A steering servo needs a base that closes its housing from below, carries the circuit board and lets the lead out. Measure in millimetres from the centre of the servo's underside, z up.

- Housing above: starts at z4.5, outline 40.7x20.3 with R1.5 corners, inside 38.3x17.9.
- Screws: four, 2 mm, heads 3.4 across and 1.4 high, driven from below at (±17.7, ±7.45). The heads bear at z1.8 and may not stand out.
- Board: 17.4 wide, x-18.9 to 0.9, underside at z7. The housing holds it down from above.
- Motor: 17 across at x9.75, end at z3.2; its rear boss and tags reach z1.7 within 7 mm of its axis.
- Lead: leaves at the -x end in a rubber grommet that wants an opening 6 wide, from z1.3 to z4.5, in a 1.2 wall.

The servo is used outdoors. Make 100,000 a year with tools that open straight.

The base is a shallow tray, moulded in PA6-GF30 and parted at the seam. Its floor is 1.3 mm thick, which leaves 0.4 mm under the motor's tags.

Six tongues rise from the long sides and locate in the housing with 0.05 mm of play. The four tall ones end at z 7 and carry the board, which they overlap by about 0.7 mm at each edge. The two at the motor's end only locate, so they stop at z 5.5.

Corner posts of 2.6 mm radius surround the screws. Counterbores 1.8 mm deep sink the heads 0.4 mm below the underside. The two posts beside the motor would touch it, so they are cut back to a 17.3 mm circle.

From the floor up to z 4.5, each post and the tongue next to it are one. Apart, they would leave a slot only 0.2 mm wide and about 3 mm deep. The mould would need a fin of steel that thin, which would soon break. Above the seam the tongues stand free.

The lead's opening is a notch down from the seam. It needs no slide, and the cover slips over the grommet as it closes.

CAD program (FreeCAD, mm):

```python
"""Bottom cover."""

import math
import FreeCAD as App
import Part
from FreeCAD import Vector

case_l, case_w, corner_r = 40.7, 20.3, 1.5  # at the lower seam, where it is widest
draft_deg = 0.5
lower_seam = 4.5
base_edge_r, edge_r = 0.6, 0.3
wall = 1.2
floor = 1.3
inside_r = 0.4
lip_h = 1.0
lip_play = 0.05
output_x = -10.25
output_centres = 11.1
motor_centres = 8.9
centre_x = output_x + output_centres
motor_x = centre_x + motor_centres
running_gap = 0.3
screw_x, screw_y = 17.7, 7.45
screw_clear_d = 2.2
counterbore_d = 3.6
counterbore_depth = 1.8
bottom_post_r = 2.6
edge_break = 0.1
motor_d, motor_l, motor_z = 17.0, 19.0, 22.2
board_z = 7.0
ledge_x = -13.4
tongue_y = 7.95
tongues = [(ledge_x, 3.0, board_z, 0.6), (-1.0, 3.0, board_z, 0), (14.2, 1.4, lower_seam + lip_h, 0.6)]  # middle, length, top, run-on into the post
notch_w, notch_h = 6.0, lower_seam - floor  # in the bottom cover


def slope(degrees):
    return math.tan(math.radians(degrees))


def rounded_rectangle(centre, length, width, r):
    """A wire parallel to XY, with its corners rounded."""
    x, y = length / 2 - r, width / 2 - r
    corners = [(x, y, 0), (-x, y, 90), (-x, -y, 180), (x, -y, 270)]
    arcs = [Part.makeCircle(r, centre + Vector(cx, cy, 0), Vector(0, 0, 1), a, a + 90) for cx, cy, a in corners]
    edges = []
    for arc, following in zip(arcs, arcs[1:] + arcs[:1]):
        edges += [arc, Part.makeLine(arc.Vertexes[-1].Point, following.Vertexes[0].Point)]
    return Part.Wire(edges)


def drafted_block(x, y, length, width, z_mouth, z_end):
    """A block centred on (x, y), length by width at z_mouth and narrowing towards z_end."""
    height = abs(z_end - z_mouth)
    lean = height * slope(draft_deg)
    block = Part.makeWedge(-length / 2, 0, -width / 2, -width / 2 + lean, -length / 2 + lean,
                           length / 2, height, width / 2, width / 2 - lean, length / 2 - lean)
    # the wedge narrows along y: turn that to z
    block.rotate(Vector(0, 0, 0), Vector(1, 0, 0), math.copysign(90, z_end - z_mouth))
    return block.translated(Vector(x, y, z_mouth))


def case_outline(z):
    """The case's outline at height z."""
    inset = abs(z - lower_seam) * slope(draft_deg)
    return rounded_rectangle(Vector(0, 0, z), case_l - 2 * inset, case_w - 2 * inset, corner_r - inset)


def room(z_mouth, z_end, post_r):
    """The inside of the case between two heights, with a screw post left in each corner."""
    inset = wall + abs(z_mouth - lower_seam) * slope(draft_deg)
    sections = []
    for z in (z_mouth, z_end):
        r = post_r + abs(z - z_mouth) * slope(draft_deg)
        sections.append(rounded_rectangle(Vector(screw_x + post_r, screw_y + post_r, z),
                                          2 * (post_r + r), 2 * (post_r + r), r))
    posts = [Part.makeLoft(sections, True, True)]
    posts += [post.mirror(Vector(0, 0, 0), Vector(0, 1, 0)) for post in posts]
    posts += [post.mirror(Vector(0, 0, 0), Vector(1, 0, 0)) for post in posts]
    part = drafted_block(0, 0, case_l - 2 * inset, case_w - 2 * inset, z_mouth, z_end).cut(posts)
    uprights = [e for e in part.Edges if e.BoundBox.ZLength > floor and
                max(abs(e.CenterOfMass.x) - screw_x, abs(e.CenterOfMass.y) - screw_y) > post_r / 4]
    part = part.makeFillet(inside_r + edge_break, uprights)
    return part.makeFillet(inside_r, [e for e in part.Edges if abs(e.CenterOfMass.z - z_end) < 1e-3])


def drafted_hole(z_mouth, z_end, d):
    """A cored hole on the z axis, d across at its end."""
    way = math.copysign(1, z_end - z_mouth)
    depth = abs(z_end - z_mouth)
    r = d / 2 + depth * slope(draft_deg)
    return Part.makeCone(r, d / 2, depth, Vector(0, 0, z_mouth), Vector(0, 0, way))


def lead_notch():
    return Part.makeBox(2 * wall, notch_w, notch_h,
                        Vector(-(case_l - wall) / 2 - wall, -notch_w / 2, lower_seam - notch_h))


cover = Part.makeLoft([case_outline(lower_seam), case_outline(0)], True, True)
cover = cover.makeFillet(base_edge_r, [e for e in cover.Edges if abs(e.CenterOfMass.z) < 1e-3])
cover = cover.cut(room(lower_seam, floor, bottom_post_r))
cover = cover.cut(lead_notch()).removeSplitter()
# two posts give way to the motor
motor_room = drafted_hole(lower_seam, motor_z - motor_l - running_gap, motor_d + running_gap)
cover = cover.cut(motor_room.translated(Vector(motor_x, 0, 0))).removeSplitter()

# tongues that locate in the housing; the tall ones carry the board
# below the seam those beside a post run on into it: a slot between them would be only 0.2 wide
face = case_w / 2 - wall - lip_play
lean = (lower_seam - floor) * slope(draft_deg)
for x, length, z, run_on in tongues:
    roots, tips = [], []
    for side in (-1, 1):
        roots.append(drafted_block(x + math.copysign(run_on / 2, x), side * (tongue_y + face + wall / 2) / 2,
                                   length + run_on, face + wall / 2 - tongue_y, floor, lower_seam))
        tip = drafted_block(x, side * (tongue_y + lean + face) / 2,
                            length - 2 * lean, face - tongue_y - lean, lower_seam, z)
        outer = [e for e in tip.Edges if abs(e.CenterOfMass.z - z) < 1e-3 and
                 abs(e.CenterOfMass.y) > face - edge_r / 2]
        tips.append(tip.makeChamfer(edge_r / 2, outer))
    cover = cover.fuse(roots).removeSplitter()
    cover = cover.fuse(tips).removeSplitter()

for x in (-screw_x, screw_x):
    for y in (-screw_y, screw_y):
        cover = cover.cut(drafted_hole(0, counterbore_depth, counterbore_d).translated(Vector(x, y, 0)))
        cover = cover.cut(drafted_hole(0, lower_seam, screw_clear_d).translated(Vector(x, y, 0)))

result = cover.removeSplitter()
Part.show(result)
```
